The output of an aircraft's electric motor needs a hub that joins its shaft to a rotor or a fan. Heights are from the top of the bearing's inner ring, on which the part stands. The shaft is ground to 32.02 mm in diameter, for a press fit, and ends at height 40. Two keys, 10 wide and 28 long with round ends, stand 3 mm proud on opposite sides, centred at 21. An M12 screw with a 40 mm washer clamps the hub down. A lip seal for a 50 mm shaft runs at heights 6 to 14. The rotor seats at height 48, has a 60 mm bore and takes six M8 screws on radius 48. On lift motors a cooling wheel with a 60.4 mm bore hangs underneath, round the hub's neck, on three M5 screws on radius 40. Torque peaks at 290 N m, thrust at 2.4 kN and speed at 4,600 rpm. Rain reaches the seal. Output is 600 a year.

Everything here is round about one axis and has to run true, so the part is turned in two chuckings. The light, strong choice is 7075-T6.

The keys decide the alloy. At 290 N m each passes 8.3 kN at a radius of 17.5 mm, through a contact 3 mm high and 18 mm long. That is 153 MPa, which a soft aluminium would not stand for long. The keyways are broached and leave 5.1 mm of wall at their corners under the 50 mm seal track.

Above the track the neck widens to 60 mm, then to a flange 118 mm across and 12 mm thick. The flange takes six M8 threads for the rotor and three M5 for the cooling wheel. A pilot of 59.95 mm, 4 mm high, centres the rotor. The washer sits in a 44 mm recess, 1 mm above the shaft's end, so the screw clamps the hub and not the shaft.

Bare aluminium would wear under a lip seal, so the part is hard anodised, and the track is then polished to spare the lip. Bore, keyways, pilot and threads are masked: a coat 0.05 mm thick would close the 32 mm bore by 0.05 mm, on top of its press fit of 0.02 mm.

The neck has to slide into the seal, and a lower edge broken by only 0.6 mm, 1.15 mm less than a 50 mm seal needs, can cut or fold the lip. So that edge has a lead-in 1.75 mm deep at 20° to the axis. It is 4.8 mm long and so ends below the seal. At its foot it leaves 3.3 mm of wall at the keyways' corners, but the keys only start above it, at height 7.

CAD program (build123d, mm):

```python
"""Drive flange. z runs up along the shaft; the top of the bearing's inner ring, from which the brief counts heights, is at z = 182."""

import math
from functools import cache
from build123d import *

FIT = 0.05
LEAD_IN = 0.6
FLANGE_NECK = 60
FLANGE_T = 12
WHEEL_BOLT_R = 40
THRUST_Z = 182
SEAL = (50, 68, 8)
SEAL_Z = 188
SEAL_LEAD = (1.75, 4.8)  # the neck's lead-in for the seal's lip, at 20° to the axis: depth and length
KEY_SEAT = 32
KEY = (10, 8, 28)
KEYWAY_TO = 19.3
SHAFT_TOP = 222
FLANGE_Z = 230
FLANGE_D = 118
PILOT_D = 60
HUB_BOLT_R = 48
FAR = 7000
SIDE = Plane.XZ
PLAN = Plane.XY


def sind(angle):
    return math.sin(math.radians(angle))


def cosd(angle):
    return math.cos(math.radians(angle))


def polar(r, angle):
    return r * cosd(angle), r * sind(angle)


def outline(points, plane=PLAN, radius=0):
    face = Face(Wire.make_polygon([(a, b, 0) for a, b in points]))
    face = face if face.normal_at().Z > 0 else Face(Wire.make_polygon([(a, b, 0) for a, b in points[::-1]]))
    return plane * (face.fillet_2d(radius, face.vertices()) if radius else face)


def window(a0, a1, b0, b1, plane=PLAN, radius=0):
    return outline([(a0, b0), (a1, b0), (a1, b1), (a0, b1)], plane, radius)


def disc(a, b, d, plane=PLAN):
    return plane * Face(Wire([Edge.make_circle(d / 2, Plane((a, b, 0)))]))


def through(face, mode):
    extrude(face, amount=FAR, both=True, mode=mode)


def lathe_part(profile, broken=()):
    """Revolves (r, z) corners about z; those listed by their index get a lead-in chamfer."""
    points = []
    for k, corner in enumerate(profile):
        here = Vector(corner)
        ways = [(Vector(profile[(k + step) % len(profile)]) - here).normalized() for step in (-1, 1)]
        points += [tuple(here + way * LEAD_IN)[:2] for way in ways] if k in broken else [corner]
    revolve(outline(points, SIDE), Axis.Z)


def drilled(d, points, plane=PLAN):
    through(Sketch([disc(a, b, d, plane) for a, b in points]), Mode.SUBTRACT)


def circle_of(r, angles):
    return [polar(r, angle) for angle in angles]


HUB_BOLTS = circle_of(HUB_BOLT_R, range(30, 360, 60))
WHEEL_BOLTS = circle_of(WHEEL_BOLT_R, range(0, 360, 120))


def keyways(z0, z1):
    extrude(window(-KEYWAY_TO, KEYWAY_TO, -(KEY[0] + FIT) / 2, (KEY[0] + FIT) / 2, PLAN.offset(z0)), amount=z1 - z0, mode=Mode.SUBTRACT)


@cache
def make_drive_flange():
    neck, top = SEAL[0] / 2, SEAL_Z + SEAL[2] + 3
    with BuildPart() as part:
        lathe_part([(KEY_SEAT / 2, THRUST_Z), (neck - SEAL_LEAD[0], THRUST_Z), (neck, THRUST_Z + SEAL_LEAD[1]), (neck, top), (FLANGE_NECK / 2, top + 5), (FLANGE_NECK / 2, FLANGE_Z - FLANGE_T), (FLANGE_D / 2, FLANGE_Z - FLANGE_T), (FLANGE_D / 2, FLANGE_Z),
                    ((PILOT_D - FIT) / 2, FLANGE_Z), ((PILOT_D - FIT) / 2, FLANGE_Z + 4), (22, FLANGE_Z + 4), (22, SHAFT_TOP + 1), (KEY_SEAT / 2, SHAFT_TOP + 1)], (0, 9))
        keyways(THRUST_Z, SHAFT_TOP + 1)
        drilled(8, HUB_BOLTS)
        drilled(5, WHEEL_BOLTS)
    return part.part


result = make_drive_flange()
```
